- Connects a drone's motor plate to the end of its arm. Datum: the arm's axis, at the mount's inner face; X runs outward.
- Arm: tube, 25 mm outside, ending at X 17 and backed inside by a sleeve of 21.3 mm bore. A 3 mm key with a 4.5 x 0.7 mm head enters from above at X 12.5.
- Motor plate: lies 15 mm above the axis from X 10 to 60, on M2.5 screws at X 14, 46 and 56, Y ±15.
- Cover: lies 15 mm below the axis from X 0 to 50, on M2.5 screws at X 4 and 46, Y ±15.
- The motor stands at X 35. Its four M3 screws, up to 12.5 mm from its axis, are tightened from below.
- Its leads come down beside the plate and must reach the tube unchafed.
- 30 N of thrust; a 100 N knock at the outer end.
- 300 a year.

I mill this from 6061-T6 bar to 60 x 37 x 30 mm. It grips the tube in a 25.1 mm bore, split on both sides by a 1 mm slit that runs out into the side windows, so the jaws can close.

Four M2.5 pinch screws stand at X 4 and 14. The front pair goes in from above and the back pair from below, with heads sunk 10 mm. The far end of each threaded hole then stays free: the cover uses the front ones and the motor plate the back ones.

A room right through the body lets a hex key reach the motor's screws. The windows, 34 x 20 mm, take the leads in from either side. A 1 mm lip behind the tube, with a 21 mm hole, keeps them off the tube's cut end, and tumbling rounds the rims that they lie on.

The walls beside the room are 1.5 mm, because the motor plate above bridges it.

CAD program (CadQuery, mm):

```python
"""Mount body. Pinches the tube and carries the motor plate. Origin on the arm's axis, at its inner face."""

import cadquery as cq

m25_clear = 2.7
lead_in = 0.5
clamp_gap = 1
end_play = 0.5  # between each end of an arm and its shoulder
arm_bore = 25.1  # of the tube's seat
arm_start_r = 124
arm_length = 333
mount_r = 440
mount_length = 60
mount_width = 37
mount_height = 30
mount_lip = 1  # behind the tube
mount_lead_hole = 21
mount_wall = 1.5
mount_rail = 6  # takes the outer screws
chamber_end_x = 44
throat_end_x = 49  # lets a key reach the motor's outer screws
window_x = (19.5, 53.5)
window_height = 20
window_round = 5.5
pocket_round = 6.5
mount_screw_x = (4, 14, 46, 56)
mount_screw_span = 30
mount_thread = 2.5
mount_tap_drill = 2.05
mount_thread_depth = 7  # in the corner posts
head_room = 5  # counterbores of the pinch screws and the key
pinch_sink = 10
key_x = 12.5
key_hole = 3  # reamed
key_sink = 0.8
plate_corner = 1
mount_grip = arm_start_r + arm_length - mount_r + end_play
chamber = (mount_grip + mount_lip, chamber_end_x, mount_width - 2 * mount_wall)
throat = (chamber[0], throat_end_x, mount_width - 2 * mount_rail)
tip_pocket = (chamber[0], mount_length - mount_wall, throat[2])
window = (*window_x, window_height, window_round)


def pairs(places, span):
    """Two points, span apart across the arm, at each place along it."""
    return [(x, side * span / 2) for x in places for side in (1, -1)]


front_holes, back_holes, rail_holes, post_holes = (pairs([x], mount_screw_span) for x in mount_screw_x)


def pocket_outline(start, end, width, radius=pocket_round):
    """A milled room, from start to end along the arm."""
    return (
        cq.Sketch()
        .push([((start + end) / 2, 0)])
        .rect(end - start, width)
        .reset()
        .vertices()
        .fillet(radius)
    )


top = mount_height / 2
inner_face = cq.Workplane("ZY")
upper_face = cq.Workplane("XY", origin=(0, 0, top))
lower_face = cq.Workplane(cq.Plane(origin=(0, 0, -top), xDir=(1, 0, 0), normal=(0, 0, -1)))

body = (
    cq.Workplane("XY")
    .box(mount_length, mount_width, mount_height, centered=(False, True, True))
    .edges("|Z")
    .fillet(plate_corner)
)

# Chamber and throat open the way to the motor's screws; the windows pass its leads and cooling air
body = (
    body.cut(cq.Workplane("XY").placeSketch(pocket_outline(*chamber)).extrude(top, both=True))
    .cut(cq.Workplane("XY").placeSketch(pocket_outline(*throat)).extrude(top, both=True))
    .cut(
        cq.Workplane("XY", origin=(0, 0, mount_wall - top))
        .placeSketch(pocket_outline(*tip_pocket))
        .extrude(mount_height)
    )
    .cut(cq.Workplane("XZ").placeSketch(pocket_outline(*window)).extrude(mount_width / 2, both=True))
)

# The tube's seat; the lip behind it keeps the leads off the tube's end
body = (
    body.copyWorkplane(inner_face)
    .cskHole(arm_bore, arm_bore + 2 * lead_in, 90, depth=mount_grip)
    .copyWorkplane(inner_face)
    .hole(mount_lead_hole, mount_grip + mount_lip)
)

# The slit runs out into the windows
body = body.cut(
    cq.Workplane("XY").box(window_x[0] + 1, mount_width, clamp_gap, centered=(False, True, True))
)

# The pinch screws bear on the jaws alone: the front pair goes in from above, the back pair from below
body = (
    body.copyWorkplane(upper_face)
    .pushPoints(front_holes + back_holes + rail_holes)
    .hole(mount_thread)
    .copyWorkplane(upper_face)
    .pushPoints(post_holes)
    .hole(mount_thread, mount_thread_depth)
    .copyWorkplane(upper_face)
    .pushPoints(post_holes)
    .hole(mount_tap_drill)
    .copyWorkplane(upper_face)
    .pushPoints(front_holes)
    .cboreHole(m25_clear, head_room, pinch_sink, top)
    .copyWorkplane(upper_face)
    .pushPoints([(key_x, 0)])
    .cboreHole(key_hole, head_room, key_sink, top)
    .copyWorkplane(lower_face)
    .pushPoints(back_holes)
    .cboreHole(m25_clear, head_room, pinch_sink, top)
)

result = body
```
